In our toy robot a rocker on the neck post links legs, arms and head. I need the strap that closes its open front once the levers' balls lie in it.

Zero is the neck's axis at the rocker's mid-height. The rocker's front face is 2.45 mm ahead, with a 15 mm hub standing through it. Bosses at x = ±12 take 2.3 mm screws. From x = ±16 to ±28.5 the rocker is cut back to 2.45 behind the axis, where 4.6 mm balls run at x = 19.4 to 20.1 and 25 to 25.9. They rise up to 1.2 and dip up to 0.5.

A reflex sensor at x = 6, its face 11.4 ahead, must read the rocker's turn of ±15° at gaps of about 1 to 4 mm. A twisted head puts 17 N forward on the strap at one inner ball. 100,000 a year.

The strap is a bar with a bow round the hub, moulded in ABS. The bar is 57 long, 4.4 high and 2.55 thick. Its back face leaves the balls a 4.9 mm track, 0.15 of play each side, and its height keeps it in front of them as they rise and dip.

The bow clears the hub by 0.15 mm and is 1.8 thick. Beside it, 8.5 mm ahead of the axis, lies a flat that reaches 9.2 mm out. The sensor sees it 2.9 mm away when the rocker is square, and between about 1 and 4.2 mm over the full turn. The flat is on both sides, so the strap can go on either way up.

At the 2.5 mm screw holes I widen the bar to 5.6. Even so, 17 N acting 8.1 mm outside the screw gives about 40 MPa across the hole, level with ABS's yield. That is the weak spot, and a twist test must settle it.

The model, in build123d:

```python
"""Rocker strap. It has the stride sensor's flat on both sides of its bow, so that it goes on either way up."""

import math
from collections import namedtuple
from build123d import *

FRONTAL = Plane.XZ  # u = x, v = z, w toward the face
LEVEL = Plane.XY
REAR = -1
WALL = 1.8
DRAFT = 0.6
PLAY = 0.15  # each side of a running fit
Fixing = namedtuple("Fixing", "d length head pilot clear boss well floor")
SMALL = Fixing(2.3, 6, 4.4, 1.8, 2.5, 4.2, 4.9, 1.3)
BALL_END = 4.6
ROCKER_HALF = 28.5
ROCKER_WIDE = 10
ROCKER_HUB = 15
ROCKER_SLOT = BALL_END + 2 * PLAY  # between rocker and strap
STRAP_HIGH, STRAP_SCREW_X, STRAP_PAD = 4.4, 12, 5.6
STRAP_TARGET = 9.2, 8.5  # the flat that the stride sensor reads: its reach to each side, its height over the neck's axis


def tan(degrees):
    return math.tan(math.radians(degrees))


def paired(*spots):
    """These places and their mirror images across u = 0."""
    return [(s * u, v) for u, v in spots for s in (1, -1)]


def cone(on, at, d, w0, w1, draft=0.0):
    """A round post or hole, d across at w0, that widens by draft toward w1."""
    seat = Plane(on.from_local_coords((*at, w0)), on.x_dir, on.z_dir * math.copysign(1, w1 - w0))
    high = abs(w1 - w0)
    return Solid.make_cone(d / 2, d / 2 + high * tan(draft), high, seat) if draft else Solid.make_cylinder(d / 2, high, seat)


def prism(on, outline, w0, w1, draft=0.0, r=0.0, grow=0.0):
    """A pad or pocket with this outline at w0, its corners rounded by r, that widens by draft toward w1."""
    wire = Wire.make_polygon([(u, v, 0) for u, v in outline])
    wire = wire.fillet_2d(r, wire.vertices()) if r else wire
    grow += max(abs(w1 - w0) * tan(draft), 0)
    face = Face(wire.offset_2d(grow, Kind.ARC if r else Kind.INTERSECTION) if grow else wire)
    wide, narrow = (w1, w0) if draft > 0 else (w0, w1)
    face = face if face.normal_at().Z * (narrow - wide) > 0 else -face
    way = Vector(0, 0, narrow - wide)
    solid = Solid.extrude_taper(face, way, abs(draft)) if draft else Solid.extrude(face, way)
    return on.offset(wide).location * (solid if solid.center().Z * way.Z > 0 else solid.mirror(Plane.XY))


def slab(on, us, vs, w0, w1, draft=0.0, r=0.0):
    """A rectangular rib, pad or pocket between us and between vs."""
    return prism(on, [(us[0], vs[0]), (us[1], vs[0]), (us[1], vs[1]), (us[0], vs[1])], w0, w1, draft, r)


def beyond(on, side, w=0.0):
    """All that lies past w on that side of a parting plane."""
    return slab(on, (-300, 300), (-300, 300), w, side * 300)


def strap_bow(grow=0.0):
    """The room for the rocker's hub, grown."""
    return cone(LEVEL, (0, 0), ROCKER_HUB + 2 * (PLAY + grow), -STRAP_PAD, STRAP_PAD)


face, front, (reach, target) = ROCKER_SLOT / 2, ROCKER_WIDE / 2, STRAP_TARGET
with BuildPart() as strap:
    add(slab(FRONTAL, (-ROCKER_HALF, ROCKER_HALF), (-STRAP_HIGH / 2, STRAP_HIGH / 2), face, ROCKER_HUB, -DRAFT, r=1))
    flat = slab(FRONTAL, (-reach, reach), (-STRAP_HIGH, STRAP_HIGH), target, face, DRAFT)
    add(strap_bow(WALL).fuse(flat, beyond(FRONTAL, REAR, front)), mode=Mode.INTERSECT)
    add([cone(FRONTAL, at, STRAP_PAD, face, front) for at in paired((STRAP_SCREW_X, 0))])
    add([strap_bow(), *(cone(FRONTAL, at, SMALL.clear, 0, ROCKER_HUB) for at in paired((STRAP_SCREW_X, 0)))], mode=Mode.SUBTRACT)

result = strap.part
```
